- Locks the opened arm of a folding drone, by hand, often with cold or wet fingers.
- Datum: the arm's axis; x outboard from the fold.
- It closes over two half shells round a 40 mm tube. Together they form a 50 x 5 mm trapezoidal thread, 1.5 mm deep, from x = 18 to 50, then a cone: radius 23.3 mm at x = 59, falling 0.15 per mm. The longer shell ends at x = 70.5.
- A fixed block ends at x = 11.5. A clip runs alongside, 35 mm from the axis.
- For folding it must run back 115 mm along the tube and stay there.
- Shells and tube vary by up to 0.8 mm on the diameter, with scatter and swelling.
- In flight: 216 N up at x = 525, and 7.9 N m about the vertical.
- 6,000 a year.

The nut has to press both shells onto the tube whatever their size, so it seats on the cone and nowhere else. Seated, it has 3.5 mm free before the block, the shell's end or its thread would stop it. On a slope of 0.15 that is 1.05 mm of diameter, against 0.8 mm of variation.

It is moulded in PA6-GF30, which gives the grip its form at once: 57 mm across and 65 mm long, with 30 flutes for wet fingers. Thread and cone are then turned. That saves an unscrewing core and makes them true to each other. The thread has 0.25 mm of radial play, so the cone centres the nut.

Behind the cone, a 6 mm lip runs close to the tube. Its groove, 1.7 mm deep from the tube's surface, holds an O-ring of 2 mm cord. The 0.3 mm squeeze drags enough to hold the nut where it is left.

Toward the back the outside tapers to about 52 mm.

The model, in CadQuery:

```python
"""Lock nut."""

from math import cos, radians, sin, tan
import cadquery as cq

TUBE_D = 40
TUBE_R = TUBE_D / 2
DRAFT = 0.7
BLOCK_FRONT = 11.5
THREAD_D, THREAD_PITCH, THREAD_DEPTH, THREAD_CREST, THREAD_FLANK, THREAD_PLAY = 50, 5, 1.5, 2, 15, 0.25  # Tr 50 x 5, shallow
THREAD_START = 18
CONE_X, CONE_R, CONE_SLOPE = 59, 23.3, 0.15  # the nut seats on this cone, and wedges both shells onto the tube
TAKE_UP = 3.5  # free travel of the seated nut at its front, its lip and its thread: 1.05 on the diameter, for 0.8 of scatter and swelling
LEAF_END = 70.5
NUT_FRONT, NUT_END, NUT_R, NUT_TAPER_X, NUT_TIP_R, NUT_RELIEF = BLOCK_FRONT + TAKE_UP, 80, 28.5, (59, 69), 25.8, (50, 58)
NUT_LIP = NUT_END - LEAF_END - TAKE_UP
NUT_FLUTES = 30
NUT_RING_GROOVE = (2.7, 1.7)


def lathe(profile):
    """Revolves a profile of (x, radius) points about X."""
    return cq.Workplane("XZ").polyline(profile).close().revolve(360, (0, 0, 0), (1, 0, 0))


def rod(d, start, end, draft):
    """A round boss or hole between two points; with draft it narrows toward the second."""
    way = cq.Vector(*end) - cq.Vector(*start)
    return cq.Solid.makeCone(d / 2, d / 2 - way.Length * pitched(draft), way.Length, cq.Vector(*start), way)


def pitched(angle):
    return tan(radians(angle))


def thread_turn(inner, outer, width):
    """One turn of the lock thread's trapezoid about X, starting at +z; width is taken at the outer radius, and is negative for a ridge."""
    near = abs(width) / 2 + (outer - inner) * pitched(THREAD_FLANK) * (1 if width < 0 else -1)
    path = cq.Wire.makeHelix(THREAD_PITCH, THREAD_PITCH, outer)
    turn = (
        cq.Workplane("XZ")
        .polyline([(inner, -near), (outer, -abs(width) / 2), (outer, abs(width) / 2), (inner, near)])
        .close()
        .sweep(path, isFrenet=True)
    )
    return turn.val().moved(cq.Location(cq.Plane((0, 0, 0), (0, 0, 1), (1, 0, 0))))


def cone_r(x):
    """The locking cone's radius at a station."""
    return CONE_R - (x - CONE_X) * CONE_SLOPE


def radial(x, angle, r):
    """A point round an arm's tube; the angle runs from +z toward -y."""
    return x, -r * sin(radians(angle)), r * cos(radians(angle))


NUT_BORE_R = THREAD_D / 2 - THREAD_DEPTH + THREAD_PLAY
NUT_GROOVE, NUT_LEAD, NUT_RING_X = THREAD_CREST + 0.3, THREAD_DEPTH + 0.1, NUT_END - NUT_LIP / 2
NUT_MOUTH_R, NUT_THREAD_X = NUT_BORE_R + NUT_LEAD, THREAD_START + 1.5 + TAKE_UP
NUT_CONE = [(x, cone_r(x)) for x in (NUT_RELIEF[1], NUT_END - NUT_LIP)]


def lock_nut_moulding():
    (grip, neck), lean, lip = NUT_TAPER_X, pitched(DRAFT), NUT_END - NUT_LIP
    points = [
        (NUT_FRONT, NUT_BORE_R - 0.2),
        *[(x, r - 0.4) for x, r in NUT_CONE],
        (lip, TUBE_R + 0.35),
        (NUT_END, TUBE_R + 0.25),
        (NUT_END, NUT_TIP_R - 0.6),
        (NUT_END - 0.6, NUT_TIP_R),
        (neck, NUT_TIP_R + (NUT_END - neck) * lean),
        (grip, NUT_R - (grip - NUT_FRONT) * lean),
        (NUT_FRONT, NUT_R),
    ]
    section = (
        cq.Sketch()
        .polygon(points + points[:1])
        .vertices(cq.selectors.BoxSelector((grip - 1, NUT_TIP_R, -1), (neck + 1, NUT_R, 1)))
        .fillet(20)
        .reset()
    )
    nut = cq.Workplane("XZ").placeSketch(section).revolve(360, (0, 0, 0), (1, 0, 0))
    for k in range(NUT_FLUTES):
        angle = 360 / NUT_FLUTES * k
        nut = nut.cut(rod(3.8, radial(NUT_END, angle, NUT_R), radial(NUT_FRONT + 3.5, angle, NUT_R + 0.4), DRAFT))
    return nut


root, (wide, deep), lip = THREAD_D / 2 + THREAD_PLAY, NUT_RING_GROOVE, NUT_END - NUT_LIP
ridge = thread_turn(NUT_BORE_R - 0.5, root, -NUT_GROOVE)
bore = lathe([
    (NUT_FRONT, 0),
    (NUT_FRONT, NUT_MOUTH_R + 0.5),
    (NUT_FRONT + 0.5, NUT_MOUTH_R),
    (NUT_THREAD_X, NUT_MOUTH_R),
    (NUT_THREAD_X + NUT_LEAD, NUT_BORE_R),
    (NUT_RELIEF[0] - NUT_LEAD, NUT_BORE_R),
    (NUT_RELIEF[0], NUT_MOUTH_R),
    (NUT_RELIEF[1], NUT_MOUTH_R),
    *NUT_CONE,
    (lip, 0),
])
ring_groove = cq.Workplane("YZ", origin=(NUT_RING_X - wide / 2, 0, 0)).circle(TUBE_R + deep).extrude(wide)

nut = lock_nut_moulding().cut(bore).cut(ring_groove)
for x in range(THREAD_START - THREAD_PITCH, NUT_RELIEF[0], THREAD_PITCH):
    nut = nut.cut(cq.Workplane(obj=ridge.moved(cq.Location(cq.Vector(x + THREAD_PITCH / 2, 0, 0)))))

result = nut
```
